- Base plate of a conveyor's chain drive. It slides 13 mm down to take up wear and 3 mm up for joining the chain.
- Datum: the driven roller's axle line; (along the bed, up) in mm, drive as first set.
- Behind: a fixed bracket with M12 threads at (±68, -38) and (±68, 12).
- A screw at (0, 0) must take a 10 mm hexagon key throughout the travel, through the bracket's 28 mm hole.
- Shaft: 42 mm, at (0, -118.8). Its bearing sits in front on two M10 bolts, 100 mm apart.
- Torque arm: M20 bolt at (141.4, 22.7), loaded with 1.4 kN at starting, 46.5 mm in front of the plate.
- Chain case: joined behind, 159 mm wide, from -70 to -210.
- Jack lug: joined in front, 30 × 90 × 12 mm, top at 40.
- A fixed bar overhead has its underside at 56.
- Dusty hall; 200 a year.

One flat plate holds both the shaft's bearing and the torque arm's anchor, so the two keep their distance as the drive slides.

The clamp slots are 13.5 × 28 mm: an M12 screw plus 16 mm of travel. The 28 mm hole for the axle's screw sits 5 mm above the datum, in the middle of that travel. At either end its edge is still 6 mm from the screw's centre, which just passes the key. The shaft has a 48 mm hole, 3 mm clear all round.

An ear reaches out to the torque arm's bolt. The arm bends it with at most 1.4 kN × 52.5 mm = 74 N m, measured to the middle of the plate's thickness. Its root, 46.7 mm high and 12 mm thick, has 1120 mm³, so that is 66 MPa.

The top edge, at 46 mm, stays 7 mm below the bar when raised. The plate stands 6 mm or more outside the case's walls and floor, for the weld.

It is laser cut from S235 and powder coated after welding, with the clamped face masked so that no paint creeps there.

The model, in FreeCAD:

```python
"""Reducer plate. It carries the drive shaft's outer bearing; the torque arm is anchored to its ear."""

import math
import FreeCAD as App
import Part
from FreeCAD import Vector

IN = 25.4
PLATE_T = 12
CORNER_R = 6
CLEAR = {4: 4.5, 5: 5.5, 6: 6.6, 8: 9, 10: 11, 12: 13.5, 20: 22}
ACCESS_D = 28  # the axle's screw is put in and turned through the drive's two plates
NO_60 = dict(pitch=0.75 * IN, roller=11.91, inner=12.57, plate=2.4, height=17.5, pin=5.94, tooth=11.7, strands=[0])
DRIVEN_TEETH = 15
DRIVE_TEETH = 12
DRIVEN_WRAP, DRIVE_WRAP, DRIVE_RUN = 4, 3, 6  # links of the drive chain: on half of each sprocket's wrap, and in a straight run
ARM_L = 200
ARM_TURN = 45
BASE_W, PLATE_TOP, PLATE_HOLE_D = 7 * IN, 46, 48
CLAMP_AT = [(y, z) for y in (-68, 68) for z in (-38, 12)]
TAKE_UP, LET_OUT = 13, 3  # the jack bolts lower the drive to take up wear, and raise it to join a new chain
BOXED_LOW = -210
PLATE_LOW = BOXED_LOW - 6
SBLF207 = dict(bore=35, pitch=100, ear=13, flange=88, blend=8, boss=79, height=24, seal=67, ring=47, reach=34.5)  # the shaft's flange bearing on this plate
EAR_HOLE = 12


def pitch_radius(chain, teeth):
    return chain["pitch"] / 2 / math.sin(math.pi / teeth)


def polar(radius, degrees):
    return Vector(radius * math.cos(math.radians(degrees)), radius * math.sin(math.radians(degrees)), 0)


def seated_pins(chain, teeth, first, count):
    """Pin centres on a sprocket, anticlockwise from the angle of the first."""
    return [polar(pitch_radius(chain, teeth), first + k * 360 / teeth) for k in range(count)]


def hole(y, z, diameter):
    return Part.makeCylinder(diameter / 2, PLATE_T, Vector(0, y, z), Vector(1, 0, 0))


def upright_slot(y, z, length, width):
    r = width / 2
    h = length / 2 - r
    edges = [
        Part.LineSegment(Vector(0, y + r, z - h), Vector(0, y + r, z + h)),
        Part.Arc(Vector(0, y + r, z + h), Vector(0, y, z + h + r), Vector(0, y - r, z + h)),
        Part.LineSegment(Vector(0, y - r, z + h), Vector(0, y - r, z - h)),
        Part.Arc(Vector(0, y - r, z - h), Vector(0, y, z - h - r), Vector(0, y + r, z - h)),
    ]
    return Part.Face(Part.Wire([e.toShape() for e in edges])).extrude(Vector(PLATE_T, 0, 0))


UPPER_PINS = seated_pins(NO_60, DRIVEN_TEETH, 90 - DRIVEN_WRAP * 360 / DRIVEN_TEETH, 2 * DRIVEN_WRAP + 1)
LOWER_PINS = seated_pins(NO_60, DRIVE_TEETH, 270 - DRIVE_WRAP * 360 / DRIVE_TEETH, 2 * DRIVE_WRAP + 1)
SHAFT_Z = UPPER_PINS[0].y - LOWER_PINS[-1].y - math.sqrt((DRIVE_RUN * NO_60["pitch"]) ** 2 - (UPPER_PINS[0].x - LOWER_PINS[-1].x) ** 2)
ANCHOR_Y, ANCHOR_Z, _ = polar(ARM_L, ARM_TURN) + Vector(0, SHAFT_Z, 0)

ear = PLATE_TOP - ANCHOR_Z
blank = Part.makeBox(PLATE_T, BASE_W, PLATE_TOP - PLATE_LOW, Vector(0, -BASE_W / 2, PLATE_LOW))
blank = blank.fuse(Part.makeBox(PLATE_T, ANCHOR_Y + ear, 2 * ear, Vector(0, 0, PLATE_TOP - 2 * ear))).removeSplitter()
corners = [e for e in blank.Edges if e.BoundBox.XLength > PLATE_T / 2]
blank = blank.makeFillet(2 * CORNER_R, corners)

holes = [hole(0, SHAFT_Z, PLATE_HOLE_D)]
holes += [hole(y, SHAFT_Z, EAR_HOLE) for y in (-SBLF207["pitch"] / 2, SBLF207["pitch"] / 2)]
holes.append(hole(ANCHOR_Y, ANCHOR_Z, CLEAR[20]))
holes += [upright_slot(y, z + (TAKE_UP - LET_OUT) / 2, TAKE_UP + LET_OUT + 12, CLEAR[12]) for y, z in CLAMP_AT]
holes.append(hole(0, (TAKE_UP - LET_OUT) / 2, ACCESS_D))

result = blank.cut(holes)
Part.show(result)
```
